- Carries drive torque from a steel hub into the 10 mm thick acetal web of a track sprocket. Three sit on a 35 mm circle.
- An M4 screw passes through each and clamps it at about 2.5 kN between the hub's face and a 3 mm aluminium disc.
- The clamp force must not squeeze the plastic.
- Torque: 12 N m peak, both directions, with sudden reversals.
- Room: the hub's flange is 43 mm across with a 0.5 mm chamfer, so up to 7 mm diameter at each screw. The web's holes are 7 mm.
- Splashed with water and mud.
- 900 a year.

Acetal creeps under a screw head and the clamp would fade. So the screw's force must run from disc to hub through metal. A sleeve only as long as the web is thick, 10 mm, doesn't ensure that: a web 0.05 mm over size, which outgrows the steel by 0.04 mm at 60 °C and swells by 0.02 mm when wet, stands 0.11 mm proud and takes the clamp itself. The sleeve is therefore 10.15 ± 0.03 mm long, so even the shortest, at 10.12 mm, outreaches that web. The web's 10 ± 0.05 mm is asked of the sprocket's designer. At 20 °C a dry web has at most 10.18 - 9.95 = 0.23 mm of play between hub and disc, little beside the 1 mm that the track's guide lugs have on each side.

Three clamped sleeves hold 3 × 2,500 × 0.15 × 17.5 mm = 19.7 N m by friction on the hub, more than the 12 N m peak. The screws therefore aren't bent at each reversal.

On the plastic side each sleeve pushes with 12,000 / (3 × 17.5) = 229 N. At 6.95 mm diameter that is about 3.4 MPa, which acetal bears for long. The bore is 4.5 mm, normal clearance for M4.

The ends have only 0.2 mm chamfers, to keep the seat wide: 18 mm² there gives 140 MPa under the clamp. It is turned from 8 mm bar in 303 stainless.

The part in build123d (millimetres):

```python
"""Drive sleeve."""

import math
from build123d import *

CLEAR = {3: 3.4, 4: 4.5, 5: 5.5}  # clearance holes, ISO 273
EDGE = 0.3  # lead-in on small turned pieces
TAIL_EDGE = 0.2
WEB_T = 10
DRIVE_SLEEVE_D = 6.95
DRIVE_SLEEVE_PROUD = 0.15  # keeps the clamp off a web that is over size, warm and wet; length within 0.03


def outline(corners):
    """A face through corners (x, y) or (x, y, radius)."""
    points = [Vector(c[0], c[1]) for c in corners]
    ends = []
    for k, corner in enumerate(corners):
        come, go = (points[k] - points[k - 1]).normalized(), (points[(k + 1) % len(points)] - points[k]).normalized()
        reach = sum(corner[2:]) * math.tan(math.radians(come.get_angle(go)) / 2)
        ends.append((points[k] - come * reach, points[k] + go * reach, come))
    with BuildSketch() as sketch:
        with BuildLine():
            for k, (start, end, come) in enumerate(ends):
                straight = (start - ends[k - 1][1]).dot(come)
                assert straight > -1e-6, f"no room for the radius at {corners[k]}"
                if straight > 1e-6:
                    Line(ends[k - 1][1], start)
                if (end - start).length > 1e-6:
                    TangentArc(start, end, tangent=come)
        make_face()
    face = sketch.face()
    return face if face.normal_at().Z > 0 else -face


def turned(section):
    """The section (radius, z) of a turned piece, laid in XZ."""
    return Plane.XZ * outline(section)


def tube_section(d, bore, length, edge=EDGE):
    r = d / 2
    return [(bore / 2, 0), (r - edge, 0), (r, edge), (r, length - edge), (r - edge, length), (bore / 2, length)]


d = DRIVE_SLEEVE_D
bore = CLEAR[4]
length = WEB_T + DRIVE_SLEEVE_PROUD
edge = TAIL_EDGE

with BuildPart() as part:
    revolve(turned(tube_section(d, bore, length, edge)), Axis.Z)

result = part.part
```
